This seat holds one array, 63 × 19 × 0.5 mm, while a robot fills its through-holes. The holes, between 4.8 and 58.2 mm from one end and up to 8.7 mm either side of the middle line, must touch nothing underneath.

Datum: the middle of that end, on the plane the seat stands on; y along the array, in mm. The array's underside is at z = 14.5. At the far end a lever's bevelled tab pushes on the array's upper edge, 5 N toward the datum. A rubber pad at x = 9 to 17, y = 25 to 43, pushes it toward −x with 1 N.

The lever turns about (2, 72). Its round hub, radius 9 at (14, 73), needs a stop after about 15° toward the seat. Its spring, 5 across and 14 long, lies along y at x = 6, z = 7, and starts at y = 55.

Room ends at x = −14. Fingers lift the array out. Ethanol rinse. 800 a year, four a machine.

Only the array's ends may be touched, so it lies on two ledges, 4 and 3 mm long. Between them a trough 3 mm deep and 55 mm long runs under the holes. Its 2.2 mm corner radius leaves the first ledge 4.5 mm long at x = −8.7, where the holes begin at 4.8 mm, so the ledge clears the corner hole by 0.3 mm. A 4.5 mm ledge would be 5.0 mm long there and reach 0.2 mm under the hole. The seat is milled aluminium.

The pocket is 19.5 mm wide for a 19 mm array. The pad reaches in through a slot in one wall and closes the play against the other. The end wall leans 14° over the array, so the lever's push also holds that end down: 5 × tan 14° = 1.2 N. Both corners there are relieved, because a cutter's radius would keep the array off the wall.

The far end stops 1 mm short of the array, which leaves its edge free for the tab. The seat's corner, rounded to 2.5 mm, is the lever's stop, and a 5.5 mm hole, 7 mm deep, holds the spring.

Notches 9 mm wide on both sides let fingers reach the array's edges. Two M3 threads in the underside fix the seat.

The model, in FreeCAD:

```python
"""Array seat. The brief's datum lies at (0, -1, 7.5) here."""

import math
import FreeCAD as App
import Part
from FreeCAD import Vector

DOWN = Vector(0, 0, -1)
RIGHT = Vector(0, 1, 0)
PITCH = {2: 0.4, 2.5: 0.45, 3: 0.5, 4: 0.7, 5: 0.8, 8: 1.25}


def grid(xs, ys, zs):
    return [Vector(x, y, z) for x in xs for y in ys for z in zs]


def both(size, middle=0):
    return middle - size, middle + size


SBS_W = 85.48
ARRAY_L = 63
ARRAY_W = 19
ARRAY_T = 0.5
ARRAY_Y = -1
HOLDER_T = 8.5
HOLDER_H = 23
SEAT_LOW = 7.5
SEAT_Z = 22
RELIEF_Z = 19
SEAT_HALF, SEAT_Y, SEAT_R, SEAT_TAPS = 11.5, (-4, 61), 2.5, grid([0], (24, 48), [SEAT_LOW])
SEAT_X, SEAT_UNDERCUT = (-ARRAY_W / 2, ARRAY_W / 2 + 0.5), 14  # an array is pressed against the wall at -x, and under the leaning end wall
PAD_X = (9, 17)
PAD_Y = 33
PAD_L = 18
LEVER_AT = (2, 71)
HEEL, SPRING_Z, SPRING_HOLE, SPRING_Y = 4, 6, 5.5, (54, 68)


def patch(xs, ys, z, height, r=3):
    """A block with rounded upright edges."""
    box = Part.makeBox(xs[1] - xs[0], ys[1] - ys[0], height, Vector(xs[0], ys[0], z))
    return box.makeFillet(r, [e for e in box.Edges if e.BoundBox.ZLength > height / 2])


def holes(points, d, depth, face):
    """Holes sunk from points on a face that looks the given way."""
    return [Part.makeCylinder(d / 2, depth, p, face * -1) for p in points]


def tapped(points, size, depth, face):
    return holes(points, size, depth, face) + holes(points, size - PITCH[size], depth + 3 * PITCH[size], face)


lean = ARRAY_T * math.tan(math.radians(SEAT_UNDERCUT))
seat = patch(both(SEAT_HALF), SEAT_Y, SEAT_LOW, HOLDER_H - SEAT_LOW, SEAT_R)

cuts = [patch(SEAT_X, (ARRAY_Y + lean, SBS_W), SEAT_Z, HOLDER_H, 2)]
for x in both(SEAT_HALF):  # the array's corners lie free
    cuts.append(patch(both(4, x), both(5, ARRAY_Y - 1), SEAT_Z, HOLDER_H, 2.2))

undercut = [(ARRAY_Y - lean, SEAT_Z), (ARRAY_Y + 1, SEAT_Z), (ARRAY_Y + lean, HOLDER_H)]
points = [Vector(SEAT_X[0], y, z) for y, z in undercut]
wedge = Part.Face(Part.makePolygon(points + points[:1]))
cuts.append(wedge.extrude(Vector(SEAT_X[1] - SEAT_X[0], 0, 0)))

# the trough under the holes, and the notches where fingers reach the array's edges
cuts.append(patch(SEAT_X, (ARRAY_Y + 4, ARRAY_Y + ARRAY_L - 4), RELIEF_Z, HOLDER_H, 2.2))  # its rounded corners clear the corner holes
cuts.append(patch(both(2 * SEAT_HALF), (46, 55), RELIEF_Z, HOLDER_H))

cuts.append(patch((PAD_X[0] - 0.2, PAD_X[1]), both(PAD_L / 2 + 2, PAD_Y), 0, HOLDER_H, 2.2))
cuts += tapped(SEAT_TAPS, 3, 7, DOWN)
cuts += holes([Vector(LEVER_AT[0] + HEEL, SEAT_Y[1], HOLDER_T + SPRING_Z)], SPRING_HOLE, SEAT_Y[1] - SPRING_Y[0], RIGHT)

for tool in cuts:
    seat = seat.cut(tool)

result = seat.removeSplitter()
Part.show(result)
```
